I need a small wedge that locks a guide rod in a steel plate when one screw is tightened. Count depth along the screw from under its head.

The M5 socket screw, head 8.5 mm, pulls with about 2 kN at 2 N m. The wedge slides in a 10 mm bore that ends 6.5 mm deep, and it must not reach the floor. The rod crosses at right angles, its axis 6 mm deep and 9.5 mm to the side of the screw's. Where they cross, the rod has a tapered neck: 11.14 mm in diameter at the screw's axis, widening toward the rod's tip at 8° per side.

The wedge should bear on that taper over an area, not a line, and push with nearly 4 kN without yielding. Fitters reuse it after repairs. Two go in each cylinder, 3,000 a year.

Because the rod lies so far to the side, the wedge meets it almost at a tangent, which raises the screw's 2 kN to an estimated 3.7 kN on the rod.

The piece is a sleeve of 9.9 mm diameter and 5.5 mm length, with a 5.3 mm hole for the screw. It slides freely in its bore and has 1 mm left to draw up.

A conical saddle across its inner end matches the rod's 8° taper. It is 0.04 mm smaller in diameter than the neck, so it beds in when tightened. The contact is about 13 mm², which means 3,700/13 = 285 MPa. That load calls for 42CrMo4 at about 30 HRC. Between saddle and screw hole, 1.3 mm of wall remains at the thinnest place.

The sleeve is turned and drilled on the end of a bar, and the saddle is milled while the bar still holds it. It is then parted off and zinc plated.

The model, in CadQuery:

```python
"""Clamp sleeve. The screw's head bears on z = 0. The guide rod crosses along x, and its taper lies in the saddle with 13 mm2."""

import math
import cadquery as cq

GUIDE_Y = 29
LEAD_IN = 0.3
PILOT_FIT = 0.02  # g6 in H7, taken off the shaft
YOKE_W = 81
YOKE_T = 12
CLAMP_OFFSET = 9.5  # from the guide rod's axis
CLAMP_BORE = 10
CLAMP_HEAD_DEPTH = 5.5
SLEEVE_D = CLAMP_BORE - 0.1
SLEEVE_BORE = 5.3
SLEEVE_L = 5.5
SADDLE_BITE = 0.02  # how far the tightened saddle presses into the rod's neck
GUIDE_STUB_D = 12
NECK_Z = (2.3, 9)  # from the shoulder: the taper that takes the clamp sleeve, between two lands
NECK_ANGLE = 8  # widening to the tip, so that the clamp draws the shoulder against the yoke
CLAMP_TO_ROD = YOKE_W / 2 - CLAMP_HEAD_DEPTH - GUIDE_Y  # along the screw, from under its head


def tan(degrees):
    return math.tan(math.radians(degrees))


def neck_diameter(z):
    """Diameter of the guide rod's taper, z from the shoulder."""
    return GUIDE_STUB_D - PILOT_FIT - 2 * (NECK_Z[1] - z) * tan(NECK_ANGLE)


def saddle_diameter(x):
    """Diameter of the clamp sleeve's saddle, x along the guide rod from the screw's axis."""
    return neck_diameter(YOKE_T / 2 + x) - 2 * SADDLE_BITE


reach = SLEEVE_D / 2
saddle = cq.Solid.makeCone(
    saddle_diameter(-reach) / 2,
    saddle_diameter(reach) / 2,
    2 * reach,
    pnt=cq.Vector(-reach, CLAMP_OFFSET, CLAMP_TO_ROD),
    dir=cq.Vector(1, 0, 0),
)
sleeve = (
    cq.Workplane("XY")
    .circle(SLEEVE_D / 2)
    .extrude(SLEEVE_L)
    .faces(">Z")
    .edges()
    .chamfer(LEAD_IN)
    .faces(">Z")
    .workplane()
    .hole(SLEEVE_BORE)
    .cut(cq.Workplane(obj=saddle))
)

result = sleeve
```
